Halfway along a drone's body, this cross frame joins a landing leg below to the wing above, each by way of a 20 x 20 x 2 aluminium angle that is held by two M4 screws 45 mm either side of the centreline. Heights are from the floor's underside: the lower screws lie at -9 and the upper at +113, the wing seats at +125, and the body's skin is 230 mm wide inside with its belly at -34; a keel strip of glass tape, 20 mm wide and 0.3 mm thick, is glued inside it along the belly's seam; the floor and two girders, 162 mm over their outer faces and up to 79 mm high, run through without a break, and cables pass just above the girders. In a hard landing the leg pushes up with 560 N, and 40 frames are needed a year.

The leg's 560 N has to pass round the opening for floor and girders. In 4 mm plywood the upright each side is about 33 mm wide, so it sees 280 N / (33 x 4) = 2 MPa of direct stress. The bar's bending runs on round the corner into it and adds at most 280 N x 53 mm / 726 mm³ = 20 MPa. The bar above the window bends more: 280 N at 53 mm on 451 mm³ gives about 33 MPa, less what the aluminium angle takes. The frame's edge is also the glue face to the skin. It is flat, so it is laser-cut.

The window is 162.2 mm wide and fits the girders with a glue line. Its top lies at +99, which leaves 20 mm over the girders for cables. The upper corners have a 20 mm radius that begins level with the girders' top edge, so it clears them.

Above the window a 26 mm bar backs the wing's angle, and below it a strip of about 32 mm, notched over the glass tape, backs the leg's. The four screw holes are 4.5 mm.

CAD program (build123d, mm):

```python
"""Front frame. Heights are along z, with the floor's underside at z = 253; y = 0 is the middle of the frame's thickness."""

import math
from bisect import bisect
from functools import cache
from build123d import *

BOND = 0.1
THIN_PLY = 3
PLY = 4
CLEAR = {2.2: 2.5, 3: 3.4, 4: 4.5, 5: 5.5, 6: 6.6}
STRIP = 20
POD = ((-575, 8, 263, 277, 270, 2, 2), (-571, 24, 251, 290, 269, 2, 2.2), (-560, 42, 239, 303, 266, 2, 2.6), (-548, 54, 232, 314, 264, 2.1, 3),
       (-500, 80, 224, 366, 274, 2.3, 3.8), (-440, 99, 221, 408, 288, 2.3, 4.8), (-360, 112, 219, 438, 302, 2.2, 5.7),
       (-290, 116, 218, 447, 308, 2.15, 6), (-125, 116, 218, 447, 308, 2.15, 6), (-60, 116, 218, 444, 308, 2.4, 6), (60, 113, 218, 424, 308, 3, 6),
       (160, 106, 218, 420, 308, 3, 5.5), (204, 96, 230, 416, 314, 3, 4), (230, 84, 246, 402, 320, 2.6, 3), (250, 68, 263, 390, 325, 2.2, 2.3),
       (262, 52, 276, 380, 328, 2, 2))
POD_WALL = 1.1
DRAFT = 3  # keel and crown lean off the parting
FRAME_Y = (-116, 146)
FIREWALL_Y = 197
FRAME_TOP = 378
FLOOR_Z = 253
FLOOR_HALF = 78
WINDOW_TOP = 352
BEAM_SCREW = (45, 12)
LEG_BEAM_Z = 232
FAR = 1200  # beyond any piece
CUT = Mode.SUBTRACT


def about(middle, size):
    return middle - size / 2, middle + size / 2


def row_at(rows, y):
    """The row at y, on curves through the given rows that never overshoot them."""
    k = min(max(bisect([r[0] for r in rows], y) - 1, 0), len(rows) - 2)
    rate = lambda i: [(v - u) / (rows[i + 1][0] - rows[i][0]) for u, v in zip(rows[i], rows[i + 1])]
    slope = lambda i: [2 * p * q / (p + q) if p * q > 0 else 0 for p, q in zip(rate(max(i - 1, 0)), rate(min(i, len(rows) - 2)))]
    h = rows[k + 1][0] - rows[k][0]
    t = (y - rows[k][0]) / h
    return [(1 + 2 * t) * (1 - t) ** 2 * a + t * (1 - t) ** 2 * h * p + t * t * (3 - 2 * t) * b + t * t * (t - 1) * h * q
            for a, b, p, q in zip(rows[k], rows[k + 1], slope(k), slope(k + 1))]


@cache
def section_at(rows, y):
    """The row at y, with the lean of keel and crown that gives the draft where they slope."""
    row, ahead = row_at(rows, y), row_at(rows, y + 0.01)
    return *row[1:], *[math.tan(math.radians(DRAFT)) * (2 - 1 / math.hypot(1, (ahead[i] - row[i]) / 0.01)) for i in (2, 3)]


def hull_point(rows, y, angle):
    """On the left side, from the keel (angle 0) to the crown (180)."""
    half, keel, crown, mid, above, below, keel_lean, crown_lean = section_at(rows, y)
    out, up = math.sin(math.radians(angle)), -math.cos(math.radians(angle))
    full, high, lean = (above, crown - mid, crown_lean) if up > 0 else (below, mid - keel, keel_lean)
    r = (abs(out) ** full + abs(up) ** full) ** (-1 / full)
    return Vector(half * r * out, y, mid + r * up * (high - lean * half * r * out))


def hull_normal(rows, y, angle):
    point = hull_point(rows, y, angle)
    return (hull_point(rows, y + 0.02, angle) - point).cross(hull_point(rows, y, angle + 0.02) - point).normalized()


def under_hull(rows, y, angle, wall):
    """The point a wall's thickness inside, in the same section."""
    point, n = hull_point(rows, y, angle), hull_normal(rows, y, angle)
    inside = point - Vector(n.X, 0, n.Z) * (wall / (1 - n.Y ** 2))
    return inside if 0 < angle < 180 else Vector(0, y, inside.Z)


def outline(rows, y, wall=0):
    points = [under_hull(rows, y, angle, wall) for angle in range(0, 181, 5)]
    return Wire([Edge.make_spline([Vector(side * p.X, y, p.Z) for p in points], parameters=list(range(len(points)))) for side in (1, -1)])


def outline_face(rows, y, wall=0):
    """The section, laid flat for a sketch on Plane.XZ."""
    return Plane.XZ.offset(-y).to_local_coords(Face(outline(rows, y, wall)))


def frame_face(y, thick, top):
    """What fits the pod on both faces of a frame."""
    with BuildSketch() as face:
        add(min((outline_face(POD, v, POD_WALL + 1.5 * BOND) for v in about(y, thick)), key=lambda f: f.area))
        with Locations((0, top + FAR / 2)):
            Rectangle(FAR, FAR, mode=CUT)
        if y < FIREWALL_Y:
            with Locations((0, row_at(POD, y)[2])):
                Rectangle(STRIP + 1, 2 * (POD_WALL + 1.4), mode=CUT)  # over the keel strip
    return face.sketch


k = 0

with BuildPart() as frame:
    with BuildSketch(Plane.XZ):
        add(frame_face(FRAME_Y[k], PLY, FRAME_TOP))
        with BuildSketch(mode=CUT) as window:
            with Locations((0, (FLOOR_Z + WINDOW_TOP) / 2)):
                Rectangle(2 * (FLOOR_HALF + THIN_PLY + BOND), WINDOW_TOP - FLOOR_Z)
            fillet(window.vertices().group_by(Axis.Y)[-1], 20)
        with Locations(*[(x, z) for x in about(0, 2 * BEAM_SCREW[0]) for z in (LEG_BEAM_Z + BEAM_SCREW[1], FRAME_TOP - BEAM_SCREW[1])]):
            Circle(CLEAR[4] / 2, mode=CUT)
    extrude(amount=PLY / 2, both=True)

result = frame.part
```
